Each end of a submersible's dry housing needs a removable closure that holds out 405 bar and passes its cables; ten are needed a year. From the tube's end face, the tube is 240 mm outside, with a 214 mm mouth for 15.5 mm, a 212 mm sealing seat from 18.2 to 41 mm deep, and six M6 screw holes 11.5 mm in; two 8 mm pins on the equipment rack, at radius 84.7, rest inside the closure. On the wet side it takes five connectors, sensors or valves with 7/16-20 threads and two connectors with 3/4-16 (threaded for 13 mm, then 11 mm in diameter), all with 33 mm stems and flat O-ring faces, and at radius 111 and 62 mm from the tube it carries four M8 frame posts, 90° apart, and two M8 zinc anodes.

The load is 40.5 × π × 120² = 1.83 MN, pressed onto the tube's end. A dome carries it mainly in compression, so the cap is turned from 7075-T6 and hard anodised. Radii of 119 and 107 mm, centred on the tube's end, put the dome in line with the tube wall. A whole sphere of these radii would see 222 MPa on its inner face; with its boss, flange and undercut the cap sees 330 MPa at most, still under the alloy's yield.

The 40 mm spigot is 0.05 mm under the seat in radius. It has two grooves whose floors lie 2.8 mm under the seat, which squeezes 3.5 mm cord by 20%; they are 5.6 wide, with room for backup rings. A 4 mm cove relieves the corner at the shoulder. The 178 mm bore carries the rack's pins and opens to 208 behind the spigot.

Connectors need flat faces, so the crown is a flat boss 124 across and 30 thick. One port is central and six lie on a 39 mm radius. A flange face at 62 mm takes the six M8 threads, 14 deep. These and the M6 threads are masked in anodising and stay bare, so that the anodes are bonded to the cap, and through its screws to the tube.

The model, in FreeCAD:

```python
"""End cap."""

import math
import FreeCAD as App
import Part
from FreeCAD import Vector

CROSS = (0, 90, 180, 270)
SIXFOLD = (0, 60, 120, 180, 240, 300)
AFT = (-1, 0, 0)
PITCH = {3: 0.5, 4: 0.7, 5: 0.8, 6: 1, 8: 1.25}


def sin(angle):
    return math.sin(math.radians(angle))


def cos(angle):
    return math.cos(math.radians(angle))


def leg(radius, other):
    return math.sqrt(radius ** 2 - other ** 2)


def around(x, radius, angle):
    return (x, -radius * sin(angle), radius * cos(angle))


def inward(angle):
    return around(0, -1, angle)


def tapped(at, along, size, thread, depth=None, pitch=None):
    pitch = pitch or PITCH[size]
    return drilled(at, along, round((size - pitch) * 20) / 20, depth or thread + 3 * pitch, size, thread)


def drilled(at, along, d, depth, tap=0, thread=0, lead=1.5):
    """What drill and tap take away; depths are to the end of the full diameter."""
    r, mouth = d / 2, (tap or d) / 2
    points = [(0, -lead), (mouth, -lead)]
    points += [(mouth, thread), (r, thread), (r, depth)] if tap else [(r, depth)]
    points += [(0, depth + 0.3 * d), (0, -lead)]
    section = Part.Face(Part.makePolygon([Vector(a, 0, b) for a, b in points]))
    cutter = section.revolve(Vector(0, 0, 0), Vector(0, 0, 1), 360)
    cutter.Placement = App.Placement(Vector(*at), App.Rotation(Vector(0, 0, 1), Vector(*along)))
    return cutter


def outline(points):
    """A face through points; a third number makes the way to that point an arc of that radius, positive clockwise."""
    edges = []
    for a, b in zip(points, [*points[1:], points[0][:2]]):
        start, end = Vector(a[0], a[1], 0), Vector(b[0], b[1], 0)
        if len(b) > 2:
            chord = end - start
            sagitta = abs(b[2]) - leg(b[2], chord.Length / 2)
            left = Vector(-chord.y, chord.x, 0) / chord.Length
            middle = (start + end) * 0.5 + left * math.copysign(sagitta, b[2])
            edges.append(Part.Arc(start, middle, end).toShape())
        else:
            edges.append(Part.LineSegment(start, end).toShape())
    return Part.Face(Part.Wire(edges))


def spigot(seat, step, pilot, grooves, width, depth, length):
    """A sealing spigot as (distance from its shoulder, radius), 0.05 under the bore: a pilot for the screws, then O-ring grooves."""
    r = seat - 0.05
    points = [(0, r + step), (pilot - 2 * step, r + step), (pilot, r)]
    for at in grooves:
        points += [(at, r), (at, seat - depth), (at + width, seat - depth), (at + width, r)]
    return points + [(length - 1.5, r), (length, r - 0.6)]


HOUSING_R = 120  # pressure housing
SEAT_R = 106
SEAT_STEP = 1
PILOT = 15
SPIGOT_L = 40
SPIGOT_BORE_R = 89
GROOVES = (20, 29.5)
GROOVE_W = 5.6
GROOVE_DEEP = 2.8
HOUSING_SCREW_X = 11.5
COVE_R = 4  # a cove between each shoulder and its spigot keeps the tension there under 220 MPa at 405 bar
PLAIN_SPIGOT = spigot(SEAT_R, SEAT_STEP, PILOT, GROOVES, GROOVE_W, GROOVE_DEEP, SPIGOT_L)
PILOT_R = PLAIN_SPIGOT[0][1]
SPIGOT = [(0, PILOT_R), (2 * COVE_R, PILOT_R, -COVE_R), *PLAIN_SPIGOT[1:]]


def spigot_threads(x):
    return [tapped(around(x, SEAT_R + SEAT_STEP, a), inward(a), 6, 9) for a in SIXFOLD]


CAP_FLANGE, DOME_R, DOME_BORE_R, BOSS_R, CAP_FLOOR, CAP_CROWN = 62, 119, 107, 62, 92, 122  # from the end of the tube
UNDERCUT_X, UNDERCUT_R = -4, 104
PORT_R, PORT_D, PORT_PITCH = 39, 11.11, 1.27  # 7/16-20 UNF ports for wet-mate bulkhead connectors
POWER_D, POWER_THREAD, POWER_WAY, POWER_ANGLES = 19.05, 13, 12, (120, 240)  # 3/4-16 UNF ports for the 12- and 16-contact sizes
FRAME_R, ANODE_ANGLES = 111, (135, 225)
CAP_OUTSIDE = [(CAP_CROWN, BOSS_R - 2), (CAP_CROWN - 2, BOSS_R), (leg(DOME_R, BOSS_R), BOSS_R), (CAP_FLANGE, leg(DOME_R, CAP_FLANGE), -DOME_R),
               (CAP_FLANGE, HOUSING_R - 1), (CAP_FLANGE - 1, HOUSING_R)]
CAP_SPIGOT = [(0, HOUSING_R), *[(-at, r, *[-radius for radius in arc]) for at, r, *arc in SPIGOT]]
CAP_UNDERCUT = [(UNDERCUT_X, SPIGOT_BORE_R), (UNDERCUT_X + UNDERCUT_R - SPIGOT_BORE_R, UNDERCUT_R), (leg(DOME_BORE_R, UNDERCUT_R), UNDERCUT_R)]
CAP_INSIDE = [(-SPIGOT_L, SPIGOT_BORE_R + 1), (1 - SPIGOT_L, SPIGOT_BORE_R), *CAP_UNDERCUT, (CAP_FLOOR, leg(DOME_BORE_R, CAP_FLOOR), DOME_BORE_R), (CAP_FLOOR, 0)]


def port(at, wall):
    return tapped(at, AFT, PORT_D, wall + 0.5, wall + 1, PORT_PITCH)


def power_port(at, wall):
    return [drilled(at, AFT, POWER_WAY, wall + 1), drilled(at, AFT, 17.5, POWER_THREAD + 7, POWER_D, POWER_THREAD + 2.5)]


CAP_PORTS = [*(port(around(CAP_CROWN, r, a), CAP_CROWN - CAP_FLOOR) for r, a in [*((PORT_R, a) for a in SIXFOLD if a not in POWER_ANGLES), (0, 0)]),
             *(hole for a in POWER_ANGLES for hole in power_port(around(CAP_CROWN, PORT_R, a), CAP_CROWN - CAP_FLOOR))]
CAP_HOLES = CAP_PORTS + spigot_threads(-HOUSING_SCREW_X) + [tapped(around(CAP_FLANGE, FRAME_R, a), AFT, 8, 14) for a in CROSS + ANODE_ANGLES]


def make_end_cap():
    section = outline([(CAP_CROWN, 0), *CAP_OUTSIDE, *CAP_SPIGOT, *CAP_INSIDE])
    cap = section.revolve(Vector(0, 0, 0), Vector(1, 0, 0), 360)
    return cap.cut(CAP_HOLES)


result = make_end_cap()
Part.show(result)
```
